- Insulates the copper from the steel in one slot of a motor's stator. Class F heat, 400 V drive.
- Stack: 110 mm long, twelve teeth at 30°, each 10.5 mm wide with parallel sides.
- Slot: from 33.5 to 55 mm from the axis, measured along each tooth's middle line, with end walls square to that line and corners of R0.5.
- At the inner end, tooth tips reach in from both sides and leave a mouth 3 mm wide.
- The wire, 1.06 mm thick, is laid through this mouth by a needle after the liner is in. A wedge closes the mouth afterwards.
- The wire must also keep its distance from the stack's end faces.
- 60,000 a year.

The section is the same from end to end, so the liner is a thin PPSU profile cut to length; the material bears class F heat.

The wall is 0.5 mm and follows the slot. Outer corners are R0.8 against the slot's R0.5, so the liner does not ride on them and lies flat on the walls. The inner corners keep R0.3.

Two lips run 2.15 mm from the tooth's side over the tooth tips. The tips reach 2.17 mm, so the lips cover the steel almost to its edge without narrowing the 3 mm mouth that the needle needs. The wedge can later press on both.

The length is 116 mm. That leaves 3 mm beyond each face of the stack, as creepage distance from wire to steel.

CAD program (CadQuery, mm):

```python
"""Slot liner."""

import math
import cadquery as cq

STACK_L = 110
TEETH = 12
TOOTH_W = 10.5
SHOE_AT = 33.5
YOKE_AT = 55
HALF_PITCH = 180 / TEETH
LINER_T, LINER_R, LINER_LIP = 0.5, 0.3, 2.15  # the lips cover the shoes up to the slot's mouth
LINER_OVER = 3  # creepage from the wire to the stack's face
LINER_L = STACK_L + 2 * LINER_OVER


def tan(degrees):
    return math.tan(math.radians(degrees))


def turned(x, y, degrees):
    c, s = math.cos(math.radians(degrees)), math.sin(math.radians(degrees))
    return x * c - y * s, x * s + y * c


def liner_corners(inset):
    """The liner's line from lip to lip, so far off the slot's wall."""
    half = [(SHOE_AT + inset, TOOTH_W / 2 + LINER_LIP), (SHOE_AT + inset, TOOTH_W / 2 + inset), (YOKE_AT - inset, TOOTH_W / 2 + inset)]
    return half + [(YOKE_AT - inset, (YOKE_AT - inset) * tan(HALF_PITCH))] + [turned(u, -v, 2 * HALF_PITCH) for u, v in reversed(half)]


liner = (
    cq.Workplane("XY")
    .polyline(liner_corners(0) + liner_corners(LINER_T)[::-1])
    .close()
    .extrude(LINER_L)
)

# every bend is rounded, the lips' ends stay sharp
for inset in (0, LINER_T):
    upright = liner.edges("|Z")
    bends = [
        upright.edges(cq.selectors.NearestToPointSelector((x, y, LINER_L / 2))).val()
        for x, y in liner_corners(inset)[1:-1]
    ]
    liner = liner.newObject(bends).fillet(LINER_R + LINER_T - inset)

result = liner
```
